In each wrist joint of the arm a ball bearing, 15 × 24 × 5 mm, sits in a plate and locates the motor shaft. Your part keeps it there, against 100 N along the shaft; we need 300 a year.

Everything is measured from the shaft's axis. The bearing's outer ring stands 0.15 mm proud of the plate. Its inner ring turns, and reaches out to 9 mm radius. The plate has three M2.5 threads at 15.5 mm radius, 120° apart.

A brake part stands on the same plate. Its flat inner face is 15 mm from the axis, centred 50° round from one thread and 28 mm wide. Above, a wheel turns 7 mm over the plate. The space is dry, but the part gets no paint.

The bearing must be clamped without play, so the retainer presses on the proud outer ring and its three screws draw it down toward the plate. The 0.15 mm gap ensures that it bears on the bearing first.

It is a flat ring of 1.5 mm stainless 304, laser-cut and tumbled. Stainless needs no coating, and the sheet is thin enough to give a little as the screws pull.

The bore is Ø21. It covers 1.5 mm of the outer ring and clears the turning inner ring by 1.5 mm. The outside is Ø29, which passes the brake's face with 0.5 mm to spare. Only at the screws do three lobes of 3 mm radius reach out to 18.5 mm; a full disc of that size would hit the brake. With low button heads the whole stands about 3 mm above the plate.

CAD program (FreeCAD, mm):

```python
"""Small bearing retainer."""

import math

import FreeCAD as App
import Part
from FreeCAD import Vector

CLEAR = {2: 2.4, 2.5: 2.9, 3: 3.4, 4: 4.5, 5: 5.5, 6: 6.6, 8: 9}
RETAINER_T = 1.5
RETAINER_LOBE = 3
POST_START = 60
BEARING = (15, 24, 5)
BLEND = 1.5  # fillet between the ring and each lobe
Z = Vector(0, 0, 1)


def polar(r, angle):
    return Vector(r * math.cos(angle), r * math.sin(angle), 0)


def circle_of(r, count, start=0):
    return [polar(r, math.radians(start + 360 * k / count)) for k in range(count)]


def flipped(p):
    return Vector(p.x, -p.y, p.z)


r = BEARING[1] / 2
ring_r = r + 2.5
screw_r = r + RETAINER_LOBE + 0.5

# A third of the outline, with its lobe on the x axis
blend_r = ring_r + BLEND
reach = RETAINER_LOBE + BLEND
a = math.acos((blend_r**2 + screw_r**2 - reach**2) / (2 * blend_r * screw_r))
lobe = Vector(screw_r, 0, 0)
blend = polar(blend_r, a)
on_ring = polar(ring_r, a)
on_lobe = lobe + (blend - lobe) * (RETAINER_LOBE / reach)
inward = (blend * (-1 / blend_r) + (lobe - blend) * (1 / reach)).normalize()
middle = blend + inward * BLEND
third = [
    Part.Arc(flipped(on_ring), flipped(middle), flipped(on_lobe)).toShape(),
    Part.Arc(flipped(on_lobe), lobe + Vector(RETAINER_LOBE, 0, 0), on_lobe).toShape(),
    Part.Arc(on_lobe, middle, on_ring).toShape(),
    Part.Arc(on_ring, polar(ring_r, math.pi / 3), polar(ring_r, 2 * math.pi / 3 - a)).toShape(),
]
outline = Part.Wire([e.rotated(Vector(0, 0, 0), Z, POST_START + 120 * k) for k in range(3) for e in third])

ring = Part.Face(outline).extrude(Vector(0, 0, RETAINER_T))
ring = ring.cut(Part.makeCylinder(r - 1.5, RETAINER_T))
for place in circle_of(screw_r, 3, POST_START):
    ring = ring.cut(Part.makeCylinder(CLEAR[2.5] / 2, RETAINER_T, place))

result = ring
Part.show(result)
```
